A toy transmitter has a stub antenna on its top edge, which houses a 0.7 mm aerial wire that rises 17.5 mm above that edge; the stub should look like a full aerial but stand no more than 55 mm high. It leaves through a 23.2 x 10.2 mm opening between two shell halves, with z = 0 at the edge. Inside, each half has two 1 mm ribs at x = ±7, slotted from z = −4.6 to −3.2 at the slot's bottom, which lies 6.35 mm from the parting plane. Children pick the transmitter up by the stub, so allow 2 N sideways at the tip. We need 100,000 a year.

Radio waves must pass and a hand must not snap it, so the antenna is ABS, hollow, and held by the shells alone.

A flange of 26 x 12.4 mm and 1.4 mm thick lies behind the opening and fits the slots of the ribs. It is wider than the opening on all sides, so the stub can't be pulled out, and it needs no screw. Above it a foot of 23 x 10 mm fills the opening with 0.1 mm of play a side and narrows to 12.5 x 8.8 mm at z = 9.5.

The stub is about 7 mm across and ends at z = 49.5 with a rounded tip. Its root is 7.5 mm outside and 5.1 mm inside, with a section modulus of 33 mm³. The 2 N at the tip acts 40 mm higher and gives 2 x 40 / 33 = 2.4 MPa, which ABS bears easily.

One long tapered core forms the whole inside. It keeps the wall near 1.2 mm along the stub, but only 0.8 mm where the edge of the core's flat end comes near the rounded tip, and between 1.3 and 2.0 mm in the foot, thickest at the top of its sloping ends, so there is no heavy lump to sink, and leaves the wire its way.

CAD program (CadQuery, mm):

```python
"""Antenna."""

import math
import cadquery as cq

TX_TOP = 54.5  # top edge beside the antenna, from the transmitter's own origin, as are ANTENNA_TIP and ANTENNA_NECK; the part has z = 0 at this edge
ANTENNA_TIP, ANTENNA_D, ANTENNA_FOOT, ANTENNA_NECK = 104, 7, (23, 10), 64
ANTENNA_FLANGE, ANTENNA_RIM = (-4.6, -3.2), (1.5, 1.2)  # its flange's faces, from the top edge, and how far it stands out round the foot


def panel(length, width, r, z=0.0, grow=0.0):
    """A rounded rectangle at height z, grown all round."""
    outline = cq.Sketch().rect(length + 2 * grow, width + 2 * grow).vertices().fillet(r + grow)
    return outline.moved(cq.Location(cq.Vector(0, 0, z)))


def prism(length, width, r, z0, z1, grow=0.0, draft=0.0):
    """A rounded rectangle raised from z0 to z1; it narrows on the way by the draft."""
    lean = abs(z1 - z0) * math.tan(math.radians(draft))
    return (
        cq.Workplane("XY")
        .placeSketch(panel(length, width, r, z0, grow), panel(length, width, r, z1, grow - lean))
        .loft(ruled=True)
    )


def post(d, free, root, draft=0.6):
    """A boss or core pin, d across at its free end, widening toward its root."""
    height = free - root
    root_r = d / 2 + height * math.tan(math.radians(draft))
    return cq.Workplane(obj=cq.Solid.makeCone(root_r, d / 2, height, cq.Vector(0, 0, root)))


def antenna_foot(wall=0.0):
    return (
        cq.Workplane("XY")
        .placeSketch(
            panel(*ANTENNA_FOOT, 2.2, 0, -wall),
            panel(12.5, ANTENNA_FOOT[1] - 1.2, 2.2, ANTENNA_NECK - TX_TOP - wall, -wall),
        )
        .loft(ruled=True)
    )


(width, high), (back, front), neck, tip = ANTENNA_FOOT, ANTENNA_FLANGE, ANTENNA_NECK - TX_TOP, ANTENNA_TIP - TX_TOP

flange = (
    cq.Workplane("XY")
    .placeSketch(panel(width + 2 * ANTENNA_RIM[0], high + 2 * ANTENNA_RIM[1], 1, back))
    .extrude(front - back)
)

antenna = (
    post(ANTENNA_D - 0.3, tip, neck)
    .faces(">Z")
    .edges()
    .fillet(2.8)
    .union(antenna_foot())
    .union(prism(width, high, 2.2, 0, front, 0, -0.6))
    .union(flange)
    .cut(antenna_foot(1.5))
    .cut(prism(width, high, 2.2, 0, back, -1.5, -1))
    .cut(post(ANTENNA_D - 2.7, tip - 1.6, neck - 2))
)

result = antenna
```
